Four of these carry the liquid tank of a spraying quadcopter; 1,200 a year. Each links a leg to the tank's roof.

Datum: the leg's axis at the hanger's upper face. The leg is an 18 mm tube leaning 22 degrees, its top toward the tank. A clamp on it has a level underside with two M4 threads, 14.5 mm either side of the axis and 2 mm inboard. The tank's M5 threaded insert lies 37.4 mm inboard, and its flange is 3 mm below the clamp's underside.

A full tank weighs 11 kg, so in a 4 g landing each hanger is pulled down with 108 N at the insert. The tank, with its hangers already screwed on, is brought to the legs from between them, so the hanger must slip round its leg from the inboard side. Pesticide runs down over it.

Clamp and insert flange are 3 mm apart in height, so a flat 3 mm plate joins them without a bend. That makes it a plain laser-cut part.

The leg passes through a slot 18.8 mm wide, open on the outboard side, so hanger and tank slide into place together. The slot costs strength just where the clamp's screws sit. On their line only 11.4 mm of the 39 mm width is left beside slot and holes. The bending there is 108 x 35.4 = 3.8 N m, which gives about 220 MPa. 6061 yields at about 240 MPa, too close for a part that holds the load; 7075-T6 yields at about 500.

Inboard of the leg the plate tapers from 39 mm to about 20 mm at the tank's screw, as the bending falls. The holes are 4.5 mm and 5.5 mm, which leaves a little play to line up the four legs. The outline's six corners are rounded to 3 mm, the two at the slot's mouth stay square, and the plate is anodised against the chemicals.

CAD program (build123d, mm):

```python
"""Tank hanger. Forks round a leg under its clamp, and reaches over the tank's rim.

z = 0 is the lower face, 3 mm below the brief's datum; +x points outboard.
"""

import math
from build123d import *

LEG_D = 18
LEG_LEAN = 22
SKID_X = 291
FOAM_D = 35
SKID_Z = FOAM_D / 2
CLAMP_LOBE = (11, 14.5, 9)
CLAMP_DRIFT = 2
TANK_TOP = 304
MOUNT_X = 136
MOUNT_FLANGE = 1.5
HANGER_T = 3
CLAMP_Z = TANK_TOP + MOUNT_FLANGE + HANGER_T
CLEAR = {3: 3.4, 4: 4.5, 5: 5.5}


def tan(a):
    return math.tan(math.radians(a))


def pierce(d, points):
    """Round holes in the open sketch."""
    with Locations(*points):
        Circle(d / 2, mode=Mode.SUBTRACT)


def leg_x(z):
    return SKID_X - (z - SKID_Z) * tan(LEG_LEAN)


reach, half = MOUNT_X - leg_x(CLAMP_Z), CLAMP_LOBE[1] + 5
with BuildPart() as hanger:
    with BuildSketch() as outline:
        Polygon((5, -half), (5, half), (-10, half), (reach - 8, 7), (reach - 8, -7), (-10, -half), align=None)
        fillet(outline.vertices(), 3)
        with Locations((10, 0)):
            SlotCenterToCenter(21, LEG_D + 0.8, mode=Mode.SUBTRACT)
        pierce(CLEAR[4], [(-CLAMP_DRIFT, s * CLAMP_LOBE[1]) for s in (-1, 1)])
        pierce(CLEAR[5], [(reach, 0)])
    extrude(amount=HANGER_T)

result = hanger.part
```
